Something has to keep a measuring wheel on the plate while its arm swings. The wheel's axle is 23 mm to the left of the pivot, and we want about 1 N there when the probe beside it is held 4 mm clear of the plate. The encoder's own weight gives 0.2 N of that.

Sizes are from the pivot's axis, z up. The pivot pin is 4 mm thick, with 3.9 mm of its length free beside the arm. On the arm a 2.5 mm peg stands at x = −7.9, z = −0.2, and must be pushed down. On the fixed side there is an upright face at x = 3, which starts 7 mm above the pivot.

From that position the arm can swing up by another 39°. It works in splashed water. Two a year.

A torsion spring fits round the pin that is already there. It is coiled from 0.7 mm stainless spring steel 301, which stands the water.

As fitted, the coil has 3.35 turns on a 6 mm mean diameter. That leaves 5.3 mm inside, so it stays clear of the pin as it winds up, and it fills about 3.4 mm of the 3.9 mm. One leg, 10 mm long, stands up against the fixed face. The other, 8 mm long, lies over the peg and reaches past it.

With the legs counted, the rate is about 33 N mm per radian. Fitted with 32° of wind it gives 18.5 N mm, or 0.8 N at the wheel. With the arm fully up the wind is 71° and the wire sees about 1,300 MPa. That is high, but hard-drawn wire this thin should take it; it is to be tested.

The model shows the spring as fitted, with the 32° already in it. Made to that shape it would only touch the peg and not press on it. It must be coiled with 3.26 turns on a 6.16 mm mean diameter, so that the peg's leg points 32° lower when free.

The model, in build123d:

```python
"""Encoder spring, drawn as fitted, with 32 degrees of wind in it. Coiled about Z from z = 0; its first leg comes in along +Y.

Z runs along the pivot pin, away from the arm; X points right and Y down. The coil's axis lies 0.35 mm left of the pivot's.
"""

from build123d import *

COIL_R = 3
COIL_WIRE = 0.7
COIL_PITCH = 0.8
COIL_TURNS = 3.35
COIL_LEG = 8
COIL_TAIL = 10

with BuildPart() as part:
    with BuildLine():
        coil = Helix(COIL_PITCH, COIL_PITCH * COIL_TURNS, COIL_R)
        first = Line((COIL_R, -COIL_TAIL, 0), coil @ 0)
        PolarLine(coil @ 1, COIL_LEG, 360 * COIL_TURNS + 90)
    with BuildSketch(Plane(first @ 0, z_dir=first % 0)):
        Circle(COIL_WIRE / 2)
    sweep(is_frenet=True)

result = part.part
```
